This is the top of a drone motor's spinning outer half. It joins magnet ring, shaft and propeller. Heights are from the top face of the upper bearing.

- Shaft: 10.004 mm, pressed in; a head on it bears on the piece's top and takes the lift. The bearing's inner ring, 13.8 mm outside, supports the piece from below.
- Magnet ring: steel, 68 mm outside and 65.8 mm bore, top edge at 3.8 mm, to be bonded on true.
- Fixed stator core and bearing tube: out to 31 mm radius, top at 0 mm. The magnets inside the ring end at 0 mm too.
- Fixed windings: from 20 to 29.6 mm radius, up to 3.2 mm high. They need running clearance and a way out for warm air.
- Propeller hub: flat underside, four M3 screws at 9.5 and 6.5 mm to either side of the axis. Its 14 mm hole fits over the shaft's head, 13.94 mm across, which centres it.
- Loads: 167 N of lift, 3.1 N m, 6,300 rpm.
- Outdoors, in spray mist.
- Quantity: 3,600 a year.

Balance at 6,300 rpm asks for one true axis through shaft bore, ring seat and propeller face. Turning from 6061-T6 bar gives that with little spinning mass, and anodising protects it from the mist.

The disc is 68 mm across with its top at 8 mm. A 9.98 mm bore grips the shaft by 0.024 mm. Round it a 13.2 mm boss stands on the bearing's inner ring only, so it cannot rub the seal.

A spigot of 65.74 mm, 3.4 mm long, centres the magnet ring and leaves 0.03 mm all round for adhesive; the rim above it stops the ring.

The underside lies at 0.4 mm, which would foul the windings. A trough from 17 to 31 mm radius goes up to 6 mm and clears them by 2.8 mm, under a 2 mm roof. Twelve 2 mm holes through the rim let air out of it. The M3 threads sit inside the trough, in metal 7.6 mm thick.

CAD program (CadQuery, mm):

```python
"""Motor bell. The upper bearing's top face, from which the brief gives heights, lies at z = 28."""

import math
import cadquery as cq


def tan(degrees):
    return math.tan(math.radians(degrees))


SHAFT_D = 10
STATOR_Z = 13
STATOR_H = 15
TUBE_TOP = STATOR_Z + STATOR_H
BELL_R = 34
RING_BORE = 65.8
RING_TOP = 31.8
BELL_TOP = 36
BELL_UNDER, BELL_ROOF, BELL_TROUGH, BELL_VENT_Z = 28.4, 34, (17, 31), 33.4
HUB_SCREWS = [(x, y) for x in (-9.5, 9.5) for y in (-6.5, 6.5)]
HUB_SCREW_D = 3  # threads stand at their major diameter
VENT_D, VENT_DEPTH = 2, 4
BELL = [
    (SHAFT_D / 2 - 0.01, TUBE_TOP), (6.6, TUBE_TOP), (6.6, BELL_UNDER), (RING_BORE / 2 - 0.33, BELL_UNDER), (RING_BORE / 2 - 0.03, BELL_UNDER + 0.3), (RING_BORE / 2 - 0.03, RING_TOP),
    (BELL_R, RING_TOP), (BELL_R, BELL_TOP - 1), (BELL_R - 1, BELL_TOP), (SHAFT_D / 2 + 0.5, BELL_TOP), (SHAFT_D / 2 - 0.01, BELL_TOP - 0.5),
]

bell = cq.Workplane("XZ").polyline(BELL).close().revolve(360, (0, 0, 0), (0, 1, 0))

# room for the windings
trough = (
    cq.Workplane("XY", origin=(0, 0, BELL_UNDER))
    .circle(BELL_TROUGH[1])
    .circle(BELL_TROUGH[0])
    .extrude(BELL_ROOF - BELL_UNDER)
)
bell = bell.cut(trough)

bell = (
    bell.faces(">Z")
    .workplane(origin=(0, 0, BELL_TOP))
    .pushPoints(HUB_SCREWS)
    .hole(HUB_SCREW_D)
)

# a radial vent, with the drill's point at its inner end
vent_floor = BELL_R - VENT_DEPTH
vent = (
    cq.Workplane("XZ", origin=(0, 0, BELL_VENT_Z))
    .polyline([
        (BELL_R + 1, 0),
        (BELL_R + 1, VENT_D / 2),
        (vent_floor, VENT_D / 2),
        (vent_floor - VENT_D / 2 / tan(59), 0),
    ])
    .close()
    .revolve(360, (0, 0, 0), (1, 0, 0))
)
for k in range(12):
    bell = bell.cut(vent.rotate((0, 0, 0), (0, 0, 1), 30 * k))

result = bell
```
